The sprocket shaft of a small crawler needs its own bearings, so that the track's pull stays out of the gearbox; this part carries them on the hull's side. Distances run outward from the hull's outer face. The wall and its doubler reach to -8.5, with an 80.5 mm hole and four 9 mm holes on a 100 mm circle, and behind them the gearbox has an 80 mm recess, 4 deep, and four M8 threads. Two 30 x 62 x 16 bearings stand at -11.5 to 4.5 and at 52 to 68. A 40 x 62 x 7 seal runs on the shaft's collar, which ends at 84, where the sprocket's hub begins. The track pulls with up to 5.8 kN at 107. Beyond 17 the track runs round it at a radius of 102. Mud and water reach the outside, and 200 are made a year.

Bearing seats, spigot and flange all have to share one axis, which is what a lathe does well. I turn the housing from 6061-T6 bar in two set-ups and drill the flange.

The spigot, 79.95 mm across, passes through the hull and enters the gearbox's recess by 3 mm, so it centres the two on each other. The flange is 122 mm across and 10 mm thick, with four 9 mm holes, and the same screws hold housing, wall and gearbox.

The outer bearing takes 10.1 kN. At the flange that bends the 76 mm body, with its 54 mm core, by 505 Nm: on 32,100 mm3 this is 16 MPa, so aluminium is ample. The outer bore runs on to 78 mm and takes the seal as well.

The inner seat is 0.5 mm deeper than its bearing. The outer rings can then settle, and tightening the shaft's stack never clamps through the balls.

CAD program (CadQuery, mm):

```python
"""Output housing."""

import cadquery as cq

CLEAR = {3: 3.4, 4: 4.5, 5: 5.5, 6: 6.6, 8: 9, 10: 11, 16: 17}  # ISO 273 medium, but fine for M16
HULL_T = 2.5
SHAFT_FLOAT = 0.5
DOUBLER_T = 6
DRIVE_PCD, DRIVE_FACE = 100, -HULL_T - DOUBLER_T
SPIGOT_D, HOUSING_FLANGE, HOUSING_D, HOUSING_CORE = 80, 122, 76, 54
HOUSING_IN, HOUSING_OUT, FLANGE_T = DRIVE_FACE - 3, 78, 10
SHAFT_SEAT = 62
SHAFT_BEARING = 16
OUTER_BEARING = 52


def turned(*profile):
    """Revolves (diameter, z) corners about Z."""
    points = [(d / 2, z) for d, z in profile]
    return cq.Workplane("XZ").polyline(points).close().revolve(360, (0, 0, 0), (0, 1, 0))


HOUSING_OUTSIDE = [(SPIGOT_D - 1.05, HOUSING_IN), (SPIGOT_D - 0.05, HOUSING_IN + 0.5), (SPIGOT_D - 0.05, 0), (HOUSING_FLANGE, 0),
                   (HOUSING_FLANGE, FLANGE_T), (HOUSING_D, FLANGE_T), (HOUSING_D, HOUSING_OUT - 1), (HOUSING_D - 2, HOUSING_OUT)]
HOUSING_BORE, INNER_SEAT = SHAFT_SEAT - 0.02, HOUSING_IN + SHAFT_BEARING + SHAFT_FLOAT  # M7
HOUSING_INSIDE = [(HOUSING_BORE + 1, HOUSING_OUT), (HOUSING_BORE, HOUSING_OUT - 0.5), (HOUSING_BORE, OUTER_BEARING), (HOUSING_CORE, OUTER_BEARING),
                  (HOUSING_CORE, INNER_SEAT), (HOUSING_BORE, INNER_SEAT), (HOUSING_BORE, HOUSING_IN + 0.5), (HOUSING_BORE + 1, HOUSING_IN)]

result = (
    turned(*HOUSING_OUTSIDE, *HOUSING_INSIDE)
    .copyWorkplane(cq.Workplane("XY"))
    .polarArray(DRIVE_PCD / 2, 45, 360, 4)
    .circle(CLEAR[8] / 2)
    .cutBlind(FLANGE_T)
)
```
